- Holds a glass cartridge and the needle at the front of a long syringe, and folds aside for loading.
- Datum: pivot axis; minus is forward.
- Needle: M6 x 0.75 mount, 5 mm long, tip at -80. The needle's rear end passes through to the cartridge.
- Cartridges: 9.0 mm across, 75 to 77.5 mm long, loaded from behind. Shorter ones have a 9.1 mm spacer behind them.
- Lock sleeve: 9.27 mm nose resting at +1, sprung. It must meet every cartridge and keep at least 2.5 mm inside the barrel. Withdrawn, it stands at +8.5. A 6.2 mm recess, 11 mm deep, opens in its front face.
- Pivots: two 2.47 mm journals, ending 4.65 mm from the axis, in ears 11.1 mm apart.
- Behind: a floor at +8 with a 9.3 mm bore.
- In view: at least 40 mm of cartridge.
- Loads: 100 N forward on the cartridge seat; 20 N sideways at the tip.
- Room: 12.5 mm diameter.
- Steam at 134 °C; 600 a year.

The cartridge and the sleeve's nose share one bore, 9.3 mm. With an 11 mm outside that leaves 0.85 mm of wall. The barrel is turned from 304 bar, drilled, reamed and polished.

The seat lies at -74, so a 75 mm cartridge just meets the resting sleeve and a 77.5 mm one pushes it back 2.5 mm. The mouth ends at +6.5, which leaves 3 mm of nose inside in that case. The rim's corner swings on an 8.5 mm radius and dips into the bore of the floor behind, where the recess in the withdrawn sleeve clears it.

The window is milled from one side with a 16 mm cutter, down to 3 mm above the axis. It is 7.1 mm wide at the bore and keeps that width for 42.5 mm. The open section still has a modulus of about 26 mm³, so the knock gives some 50 MPa.

The front wall is 1 mm thick with a 2 mm needle hole. A relief behind the thread clears the threading tool.

The model, in CadQuery:

```python
"""Barrel. z runs backward from the nipple's tip; the pivot axis, the brief's datum, is at z = 80."""

import cadquery as cq

LEAD_IN = 0.2
NIPPLE_D = 6
NIPPLE_L = 5
NIPPLE_RELIEF_D, NIPPLE_RELIEF_L, NIPPLE_CHAMFER = 5, 1.2, 0.6  # room for the threading tool
BARREL_D, BARREL_L, NOSE_R = 11, 86.5, 1
CHAMBER_D, CHAMBER_L = 9.3, 80.5  # takes the ISO 11499 cartridge of 2.2 ml, 9.0 x 75 to 77.5
CRIMP_SEAT_D, CRIMP_SEAT_L, NEEDLE_HOLE_D = 9, 2, 2
WINDOW_FROM, WINDOW_TO, WINDOW_SILL, WINDOW_R = 22.5, 65, 3, 8  # between the centres of its end radii
PIVOT_AT = 80
PIVOT_HOLE_D = 2.5

barrel = (
    cq.Workplane("XY", origin=(0, 0, NIPPLE_L))
    .circle(BARREL_D / 2)
    .extrude(BARREL_L - NIPPLE_L)
    .faces("<Z").edges().fillet(NOSE_R)
    .faces("<Z").workplane()
    .circle(NIPPLE_RELIEF_D / 2)
    .extrude(NIPPLE_RELIEF_L)
    .faces("<Z").workplane()
    .circle(NIPPLE_D / 2)
    .extrude(NIPPLE_L - NIPPLE_RELIEF_L)
    .faces("<Z").edges().chamfer(NIPPLE_CHAMFER)
)

barrel = (
    barrel.faces(">Z").workplane()
    .cboreHole(NEEDLE_HOLE_D, CRIMP_SEAT_D, CHAMBER_L)
    .faces(">Z").workplane()
    .hole(CHAMBER_D, CHAMBER_L - CRIMP_SEAT_L)
    .faces(">Z").edges(cq.selectors.RadiusNthSelector(0)).chamfer(LEAD_IN)
)

window = (
    cq.Workplane("YZ")
    .center(WINDOW_SILL + WINDOW_R, (WINDOW_FROM + WINDOW_TO) / 2)
    .slot2D(WINDOW_TO - WINDOW_FROM + 2 * WINDOW_R, 2 * WINDOW_R, 90)
    .extrude(BARREL_D, both=True)
)
pivot_hole = (
    cq.Workplane("YZ", origin=(0, 0, PIVOT_AT))
    .circle(PIVOT_HOLE_D / 2)
    .extrude(BARREL_D, both=True)
)

result = barrel.cut(window).cut(pivot_hole)
```
